A lid sensor has a steel rod, 5 mm thick, that rises through a 5.3 mm hole in a painted housing top and is pushed down by the lid's painted inner panel. The rod needs an end piece that the panel can press on and slide over by a millimetre or so, thousands of times, without losing its paint. With the lid shut, the panel lies 7 mm above the housing top, and the end piece must not touch the housing, because a rubber buffer elsewhere sets the lid's height. A rubber seal runs 11 mm from the rod's axis. A spring lifts the rod with 1 to 4 N. The panel may reach 100 °C. Users see the piece and may pull at it. Yearly need: 600.

Paint rules out a bare steel end, so the cap is acetal, which slides on the panel without scratching it. For 600 small round pieces turning from bar is cheapest, as it needs no mould.

It is 6.5 mm high, which leaves 0.5 mm above the housing when the lid is shut. At 11 mm across it covers the rod's hole and stays over 5 mm clear of the seal. The top edge has a 0.5 mm chamfer, so the panel doesn't catch it as the lid comes down at an angle.

The cap is pressed on the rod. Its bore is reamed to 4.9 mm for 3.3 mm of depth, which gives 0.1 mm of grip on the 5 mm rod, with 3 mm of wall to hold it. The bore is drilled first at 4.7 mm and 0.5 mm deeper, so the reamer doesn't bottom. Above the drill's point 1.3 mm of solid acetal remains under the rubbing face.

The model, in build123d:

```python
"""Plunger cap."""

from build123d import *

UP = (Align.CENTER, Align.CENTER, Align.MIN)
CUT = Mode.SUBTRACT
EDGE = 0.5
REAM_STOCK, REAM_SHORT = 0.2, 0.5
CAP_D = 11
CAP_H = 6.5
CAP_BORE = 4.9
CAP_DEEP = 3.3


def drilled(d, deep, on=Location()):
    """A blind hole up from z = 0, ending in the drill's point."""
    with Locations(on):
        Cylinder(d / 2, deep, align=UP, mode=CUT)
    with Locations(on * Pos(0, 0, deep)):
        Cone(d / 2, 0, 0.3 * d, align=UP, mode=CUT)


with BuildPart() as cap:
    Cylinder(CAP_D / 2, CAP_H, align=UP)
    chamfer(cap.edges().group_by(Axis.Z)[-1], EDGE)
    drilled(CAP_BORE - REAM_STOCK, CAP_DEEP + REAM_SHORT)
    Cylinder(CAP_BORE / 2, CAP_DEEP, align=UP, mode=CUT)

result = cap.part
```
